- End stop on a linear carriage; two at each end meet a flat aluminium plate together.
- Seat: a 5 mm hole, 7 mm deep, in the carriage's end face. The hole's mouth is the datum.
- The carriage must stop 6 mm from the plate at first touch.
- Run-in at 0.5 m/s with 5.4 kg and 250 N of motor force still pushing: about 0.6 J and up to 750 N for each piece.
- A 2 mm oil hole, 6.8 mm below the seat's centre and 1 mm to the side, must stay open.
- The carriage can reach about 110 °C; oil is present.
- To be fitted and replaced by hand, without glue.
- 2,000 a year.

The piece must absorb energy in 6 mm and hold itself in a plain hole, which suits a moulded elastomer. I choose TPU, in a heat-stabilised grade because of the 110 °C carriage.

The head is a cone, 9.5 mm at the foot and 6.5 mm at the tip. It stiffens as it is squeezed, and its slope frees it from the mould. The foot leaves the oil hole open. I expect about 2 mm of squeeze in the run-in, to be tested.

The stem is 5.3 mm thick for the 5 mm hole, with a small barb halfway along. A 2.5 mm bore runs up the stem and into the cone, so the stem can give inwards as a thumb pushes it home. The stem is 6 mm long and does not reach the bottom of its hole.

The two-plate mould parts at the cone's foot, and its core forms the bore.

The part in FreeCAD (millimetres):

```python
"""Buffer."""

import FreeCAD as App
import Part
from FreeCAD import Vector

BUFFER_L = 6
BUFFER_BASE = 9.5
BUFFER_TIP = 6.5
STEM_D, STEM_L, STEM_GRIP, STEM_BARB, BUFFER_CORE = 5, 6, 0.3, 0.15, 2.5

stem = (STEM_D + STEM_GRIP) / 2
points = [
    (0, BUFFER_L),
    (BUFFER_TIP / 2, BUFFER_L),
    (BUFFER_BASE / 2, 0),
    (stem, 0),
    (stem, 0.2 - STEM_L / 2),
    (stem + STEM_BARB, -STEM_L / 2),
    (stem - 0.5, -STEM_L),
    (BUFFER_CORE / 2, -STEM_L),
    (BUFFER_CORE / 2 - 0.15, BUFFER_L / 2),
    (0, BUFFER_L / 2),
]
section = Part.Face(Part.makePolygon([Vector(x, 0, z) for x, z in points + points[:1]]))
buffer = section.revolve(Vector(0, 0, 0), Vector(0, 0, 1), 360)

tip_edges = [e for e in buffer.Edges if e.BoundBox.ZMin > BUFFER_L - 0.01]
buffer = buffer.makeFillet(0.5, tip_edges)

result = buffer
Part.show(result)
```
